A steriliser's 27 kg lid swings on one level shaft. Distances are from the shaft's middle, alike on both sides.

Fixed brackets, 10 mm thick, are centred at 103 mm. Their upright slots are 16.3 mm wide and let the shaft rise 2 mm, because steam lifts the locked lid by 0.8 mm. The lid's arms, 10 mm thick, are centred at 118 mm and turn on bronze bushes of 16 mm bore. Outside each arm are a friction washer and disc springs, which must stay pressed with 550 N between 126 and 131.2 mm. A wide washer with an 8.4 mm hole holds them, seated on the shaft's end through a peelable shim of 1.5 mm.

The shaft must not turn with the lid, or the outer friction washers do nothing. For this each bracket has a screw from the rear with a 3.5 mm dog, ending 5.5 mm from the axis.

Lid and balance springs load each arm with about 410 N. Make 300 a year.

The bushes have a standard 16 mm bore, so the clearance comes off the shaft: 304 round bar, sawn to length, drilled, tapped and ground to 15.95 mm.

It is 259.4 mm long. Each end lies at 131.2 − 1.5 = 129.7 mm, so that the shim, and not the screw's torque, sets how far the disc springs are pressed.

Each end has an M8 thread, 15 mm deep, for the screw that holds the wide washer. The drill's point stops just outside the bracket, so the shaft is not hollow where it bends most. There the load gives 410 × 15 / (π × 15.95³ / 32) = 15 MPa.

Two blind holes, 4.5 mm across and 4 mm deep, face the rear at 103 mm and take the dogs. The extra 1 mm of width leaves about 4° of turn each way and lets the shaft roll upward when the lid lifts. The dogs end 1.5 mm short of the bottom, so they do not clamp the shaft.

The model, in FreeCAD:

```python
"""Hinge shaft. Its middle lies at the origin and its axis along z; x points to the rear."""

import FreeCAD as App
import Part
from FreeCAD import Vector

SHAFT_D = 16
SHAFT_PLAY = 0.05
FRICTION_T = 3
TAP_DRILL = {4: 3.3, 8: 6.8}
SHAFT_TAP = (8, 15, 19)
BRACKET_X = 103
PLATE = 10
ARM_X = 118
DOG_HOLE = (4.5, 4)
DISC_FITTED = 5.2
SHAFT_SHIM = 1.5
DISC_X = ARM_X + PLATE / 2 + FRICTION_T
SHAFT_HALF = DISC_X + DISC_FITTED - SHAFT_SHIM
X = Vector(1, 0, 0)
Z = Vector(0, 0, 1)


def facing(at, way):
    """A place whose z axis points that way."""
    return App.Placement(at, App.Rotation(Z, way))


def drilled(d, depth):
    """The room of a blind hole under z = 0."""
    tip = 0.3 * d
    bore = Part.makeCylinder(d / 2, depth, Vector(0, 0, -depth))
    return bore.fuse(Part.makeCone(0, d / 2, tip, Vector(0, 0, -depth - tip)))


def blind(d, thread, depth):
    """The room of a blind tapped hole under z = 0."""
    core = drilled(TAP_DRILL[d], depth)
    return core.fuse(Part.makeCylinder(d / 2, thread, Vector(0, 0, -thread))).removeSplitter()


shaft = Part.makeCylinder((SHAFT_D - SHAFT_PLAY) / 2, 2 * SHAFT_HALF, Vector(0, 0, -SHAFT_HALF))
for end in (1, -1):
    tap = facing(Vector(0, 0, end * SHAFT_HALF), Vector(0, 0, end))
    dog = facing(Vector(SHAFT_D / 2, 0, end * BRACKET_X), X)
    shaft = shaft.cut(blind(*SHAFT_TAP).transformed(tap.toMatrix()))
    shaft = shaft.cut(drilled(*DOG_HOLE).transformed(dog.toMatrix()))

result = shaft
Part.show(result)
```
